- Job: close the joint between a jet aircraft's intake and its engine, so that the compressor draws no hot or fouled air from the engine bay.
- Below: the engine's bell mouth, with a flat rim from 128 to 154 mm diameter.
- Above: the intake's flat end flange, from 128 to about 178 mm diameter, on the same axis.
- The two faces stand 7 mm apart. The intake is lowered onto the engine from above, and nobody can reach the joint afterwards.
- The engine shakes a little against the intake. Suction acts from inside.
- Air enters through the 128 mm opening, which must stay clear.
- Kerosene vapour and damp are present.
- The engine's casing gets up to an estimated 250 °C. The bell mouth is its cold end, in the stream of intake air.
- 24 a year.

The joint closes blind, by lowering one flat face toward another, so a soft face seal suits it better than a lip or a clamp. I use a plain ring of closed-cell nitrile foam, which stands kerosene vapour and doesn't soak up water.

Nitrile foam lasts to about 100 °C. While the engine runs, the intake air cools the bell mouth. After a stop, heat creeps up from the casing, and I have no figure for the rim then. It must be measured on the first engine runs; if it passes 100 °C, the ring has to be of closed-cell FKM foam, in the same size.

It is 10 mm thick when free. In the 7 mm gap it is squeezed by 30%, which leaves it some spring to follow the engine's shaking.

The bore is 128 mm, flush with both openings, so hardly any foam stands in the airflow. The outside is 152 mm, which keeps the whole 12 mm width on the bell mouth's rim with 1 mm to spare at its edge. Contact adhesive holds the ring to the intake's flange, so that it comes down with the intake.

At 24 a year a cutting die isn't worth making. The ring is cut from sheet on a knife plotter. A laser won't do: most nitrile foam is blended with PVC, which gives off poisonous, corrosive hydrogen chloride when it burns.

The part in CadQuery (millimetres):

```python
"""Intake seal. Closes the intake on the engine's bell mouth, so that the compressor draws nothing from the engine bay."""

import cadquery as cq

FOAM_T = 10
SEAL_R = (64, 76)

result = cq.Workplane("XY").circle(SEAL_R[1]).circle(SEAL_R[0]).extrude(FOAM_T)
```
